- Carries the coil round the end of one stator tooth, clear of the iron. 96,000 a year, both ends alike.
- Datum: end face of the iron, radii from the motor's axis.
- Tooth 9.6 mm wide, with a 2 mm hole on its middle line at R54.3.
- Slot liners stand 2.5 mm out of the iron along both flanks and must lap the part.
- Coil: 15 rows at 1.28 mm pitch, the first at R32.25, four layers, wire 1.24 mm. It is laid by machine under tension and must not slip off either way.
- At the rear end, a ring carrier rests on the parts; pairs of lugs 9.5 mm apart straddle some of them at R51.9.
- Room: R29 to R57, and 11 mm above the iron.
- 155 °C in service, varnish, and soldering close by.

Heat and the soldering iron decide the plastic: PPS-GF40 melts at about 280 °C and moulds thin walls.

The wire turns over a nose 9.4 mm wide, just narrower than the tooth, so the liners lap its sides. Its top edges are rounded to 1.2 mm to spare the enamel. A guide at each end, 1.4 mm thick, holds the rows between R31.5 and R50.9. Four layers reach 9.3 mm above the iron and the guides 9.8 mm, so the last layer cannot slip over and the carrier rests on the guides, not on the wire.

The nose is hollow from below, which leaves walls of 1.4 to 2.1 mm and avoids sink marks. A flat tail behind the outer guide carries a 1.9 mm peg for the tooth's hole. The part draws straight off a mould parted on the face that lies on the iron.

CAD program (FreeCAD, mm):

```python
"""Tooth insulator. Stands on the end of a tooth that lies along x, between the ends of two liners, which lap its sides: a nose for the wire between two guides."""

import FreeCAD as App
import Part
from FreeCAD import Vector
from math import radians, tan

PEG_R, PEG_D = 54.3, 2
WIRE_D = 1.24
WIRE_PITCH = 1.28
FIRST_ROW = 32.25
ROWS = 15
NOSE_BASE, NOSE_R, NOSE_W, GUIDE_H, GUIDE_T = 2.7, 1.5, 9.5, 9.8, 1.4
GUIDE_R = (FIRST_ROW - WIRE_D / 2 - 0.1, FIRST_ROW + (ROWS - 1) * WIRE_PITCH + WIRE_D / 2 + 0.1)     # the faces that hold the end turns


def lean(depth, angle):
    """How far a drafted wall moves over its depth."""
    return depth * tan(radians(angle))


def pin(r, length, draft):
    """A drafted boss or core pin that stands on z = 0."""
    return Part.makeCone(r, r - lean(length, draft), length)


def rectangle(x0, x1, width, z):
    y = width / 2
    return Part.makePolygon([Vector(x0, -y, z), Vector(x1, -y, z), Vector(x1, y, z), Vector(x0, y, z), Vector(x0, -y, z)])


def rounded_rectangle(x0, x1, width, r, z):
    y, up = width / 2, Vector(0, 0, 1)
    return Part.Wire([
        Part.makeLine(Vector(x0 + r, -y, z), Vector(x1 - r, -y, z)),
        Part.makeCircle(r, Vector(x1 - r, -y + r, z), up, 270, 360),
        Part.makeLine(Vector(x1, -y + r, z), Vector(x1, y - r, z)),
        Part.makeCircle(r, Vector(x1 - r, y - r, z), up, 0, 90),
        Part.makeLine(Vector(x1 - r, y, z), Vector(x0 + r, y, z)),
        Part.makeCircle(r, Vector(x0 + r, y - r, z), up, 90, 180),
        Part.makeLine(Vector(x0, y - r, z), Vector(x0, -y + r, z)),
        Part.makeCircle(r, Vector(x0 + r, -y + r, z), up, 180, 270),
    ])


def drafted_block(x0, x1, width, height, draft):
    """A block on z = 0, centred on y = 0, whose four walls lean inwards."""
    d = lean(height, draft)
    return Part.makeLoft([rectangle(x0, x1, width, 0), rectangle(x0 + d, x1 - d, width - 2 * d, height)], True, True)


inner, outer = GUIDE_R

nose_h = NOSE_BASE + NOSE_R
base_y = (NOSE_W - 0.1) / 2
top_y = base_y - lean(nose_h, 1)
x = inner - 0.5
profile = Part.makePolygon([Vector(x, -base_y, 0), Vector(x, base_y, 0), Vector(x, top_y, nose_h), Vector(x, -top_y, nose_h), Vector(x, -base_y, 0)])
nose = Part.Face(profile).extrude(Vector(outer - inner + 1, 0, 0))
top_edges = [e for e in nose.Edges if e.CenterOfMass.z > nose_h - 0.01 and e.Length > NOSE_W]
nose = nose.makeFillet(NOSE_R - 0.3, top_edges)

guides = [drafted_block(x0, x0 + GUIDE_T, NOSE_W, GUIDE_H, 0.6) for x0 in (inner - GUIDE_T, outer)]
foot = drafted_block(outer + 0.7, outer + 0.7 + 4.6, 7, GUIDE_T, 2)
insulator = nose.multiFuse(guides + [foot]).removeSplitter()

d = lean(NOSE_BASE, 5)
pocket_w = NOSE_W - 2 * NOSE_R
pocket = Part.makeLoft([
    rounded_rectangle(inner + 0.5, outer - 0.5, pocket_w, 1, 0),
    rounded_rectangle(inner + 0.5 + d, outer - 0.5 - d, pocket_w - 2 * d, 1 - d, NOSE_BASE),
], True, True)
insulator = insulator.cut(pocket)

peg = pin(PEG_D / 2 - 0.05, 2, 2)
peg.Placement = App.Placement(Vector(PEG_R, 0, 0), App.Rotation(Vector(1, 0, 0), 180))
insulator = insulator.fuse(peg).removeSplitter()

result = insulator
Part.show(result)
```
